Two equipment trays slide in over a robot's floor plate, one from the left and one from the right. Nobody can reach their inner edges once they are in, so those edges need holding down without tools. Design the piece that does it. Two stand on the centre line, 100 mm apart, and we need 200 a year.

The trays are 6.35 mm plate, and their edges must stop 5 mm either side of the centre line. Equipment starts 20 mm in from each edge. A loaded tray weighs about 4 kg. Floor joints may jolt it at 5 g, which puts about 50 N upward on each side of each piece. The floor plate is 4.76 mm thick and gets powder-coated after this piece is in.

One T-shaped piece can serve both trays. Its stem is 10 wide, so each tray stops against it at 5 mm from the centre line. Its two arms reach 12 mm over the trays and stay 8 mm short of the equipment.

I laser-cut it from 6.35 mm S235. The arms sit 7.05 above the floor. That leaves 0.7 over the tray, enough for plate at the top of its tolerance and for the coating. The last 4 mm of each arm's underside rises by 2, so a tray pushed in blind finds its way under.

The arms are 9 mm deep. At 50 N on the tip the stress is about 7 MPa, so handling sets the size, not the jolt. A tab 7 wide and 4 deep drops into a slot in the floor plate and is plug-welded from below.

CAD program (CadQuery, mm):

```python
"""Tray catch. The inner edges of the drive tray and the power tray slide under its two jaws, and stop on its stem.
Here y points up from the top of the floor plate, and x counts from the centre line."""

import cadquery as cq

TRAY_T = 6.35
TAB_H = 4
BAY_TRAY = (430, 152)
BAY_TRAY_X = 220
CATCH_REACH = 12
CATCH_H = 9
CATCH_TAB = 7
CATCH_PLAY = 0.7

stem, jaw = BAY_TRAY_X - BAY_TRAY[0] / 2, TRAY_T + CATCH_PLAY
tip = stem + CATCH_REACH
half = [(CATCH_TAB / 2, -TAB_H), (CATCH_TAB / 2, 0), (stem, 0), (stem, jaw), (tip - 4, jaw), (tip, jaw + 2), (tip, jaw + CATCH_H)]
catch = (
    cq.Workplane("XY")
    .polyline(half + [(-x, y) for x, y in half[::-1]])
    .close()
    .extrude(TRAY_T / 2, both=True)
    .edges("|Z and >Y")
    .fillet(3)
)

result = catch
```
